The base of a machine tool's tilting table has a cable room with one opening at the front and one at the back. Each needs a removable cover.

- Seat: a flat recess 95 wide × 108 mm high, with corner radius 11, 4 mm deep (3.5 along the lowest 32 mm of the front one).
- Opening in its floor: 62 wide × 68 mm high, its centre 1 mm above the recess's centre.
- Threads: four M6, 37 mm to each side of the recess's centre and 43.5 mm above and below it.
- The cover may stand out of the recess by at most 0.5 mm; screw heads may stand further.
- Coolant and steel chips strike it. Sealant is spread on the seat.
- It carries no load but a knock, and is opened only for work on the cables.
- 120 are needed a year.

The job is to close a hole and survive knocks, so a flat plate of mild steel, cut by laser, is enough. At 4 mm it fills the recess, and stands 0.5 mm out only at the front one's foot; a thinner plate would leave a ledge for chips.

It measures 93 × 106 mm, which leaves 1 mm all round for paint and for prising it out of its sealant. Corners of radius 10 follow the recess's 11. The plate overlaps the opening by 15.5 mm at the sides and by 18 or more above and below, which gives the sealant a broad band.

Four 6.6 mm holes give the M6 screws 0.3 mm of play to each side. They stand 9.5 mm from the edges. Nothing is bent or threaded, so after cutting the plate is only tumbled and painted, and either face can go outward.

The model, in build123d:

```python
"""Tail riser cover."""

from functools import cache
from typing import NamedTuple
from build123d import *

OUT = {"+X": (1, 0, 0), "-X": (-1, 0, 0), "+Y": (0, 1, 0), "-Y": (0, -1, 0), "+Z": (0, 0, 1), "-Z": (0, 0, -1)}
CLEAR = {2.5: 2.9, 3: 3.4, 4: 4.5, 5: 5.5, 6: 6.6, 8: 9, 10: 11, 12: 13.5, 16: 17.5}
CUT = Mode.SUBTRACT
DOWN = (Align.CENTER, Align.CENTER, Align.MAX)
RELIEF = (14.5, 6)


def spot(side, level, u, v):
    """The point (u, v) of a face: (y, z) across X, (x, z) across Y, (x, y) across Z."""
    return {"X": (level, u, v), "Y": (u, level, v), "Z": (u, v, level)}[side[-1]]


def grid(us, vs):
    return [(u, v) for u in us for v in vs]


def both(size):
    return (-size, size)


class Holes(NamedTuple):
    """Like holes in one face. All depths count from that face."""

    side: str
    level: float
    at: list
    d: float
    depth: float
    through: bool = False
    thread: float = 0  # length of thread; d is then its major diameter
    pitch: float = 0
    head: tuple = None  # counterbore: diameter, depth
    sink: float = 0  # diameter of a 90 degree countersink
    ream: bool = False
    relief: float = 0  # diameter

    def seats(self, lift=0):
        """Where the screws, pins or plugs of these holes stand."""
        return [Plane(spot(self.side, self.level, *p), z_dir=OUT[self.side]).location * Pos(0, 0, lift) for p in self.at]


def clearance(side, level, at, size, depth, **more):
    return Holes(side, level, at, CLEAR[size], depth, True, **more)


def cut_holes(*groups):
    for h in groups:
        with Locations(*h.seats()):
            if h.thread < h.depth:
                Cylinder((h.d - h.pitch) / 2, h.depth, align=DOWN, mode=CUT)
            if h.thread:
                Cylinder(h.d / 2, h.thread, align=DOWN, mode=CUT)
            if h.head:
                Cylinder(h.head[0] / 2, h.head[1], align=DOWN, mode=CUT)
            if h.relief:
                Cylinder(h.relief / 2, RELIEF[1], align=DOWN, mode=CUT)
                with Locations((0, 0, -RELIEF[1])):
                    Cone(0, h.relief / 2, 0.3 * h.relief, align=DOWN, mode=CUT)
            if h.sink:
                Cone(h.d / 2, h.sink / 2, (h.sink - h.d) / 2, align=DOWN, mode=CUT)


def outline(*corners):
    """A sketch through corners (u, v), or (u, v, radius) where they are rounded."""
    with BuildSketch() as sketch:
        Polygon(*[c[:2] for c in corners], align=None)
        for c in corners:
            if len(c) > 2 and c[2]:
                fillet(sketch.vertices().sort_by_distance(c[:2])[0], c[2])
    return sketch.sketch


def window(us, vs, radius=0):
    return outline((us[0], vs[0], radius), (us[1], vs[0], radius), (us[1], vs[1], radius), (us[0], vs[1], radius))


def laid(sketch, axis, level):
    return {"X": Plane.YZ.offset(level), "Y": Plane.XZ.offset(-level), "Z": Plane.XY.offset(level)}[axis] * sketch


def prism(sketch, axis, start, end, mode=Mode.ADD):
    extrude(laid(sketch, axis, start), end - start, dir=OUT["+" + axis], mode=mode)


def flat_piece(sketch, gauge, *holes):
    with BuildPart() as piece:
        prism(sketch, "Z", 0, gauge)
        cut_holes(*holes)
    return piece.part


RISER_COVER_GAUGE = 4
TAIL_COVER = (93, 106)


def riser_bolts(size, centre=(0, 0)):
    return grid([centre[0] + u for u in both(size[0] / 2 - 9.5)], [centre[1] + v for v in both(size[1] / 2 - 9.5)])


def riser_cover(size):
    return flat_piece(window(both(size[0] / 2), both(size[1] / 2), 10), RISER_COVER_GAUGE, clearance("+Z", RISER_COVER_GAUGE, riser_bolts(size), 6, RISER_COVER_GAUGE))


@cache
def make_tail_riser_cover():
    return riser_cover(TAIL_COVER)


result = make_tail_riser_cover()
```
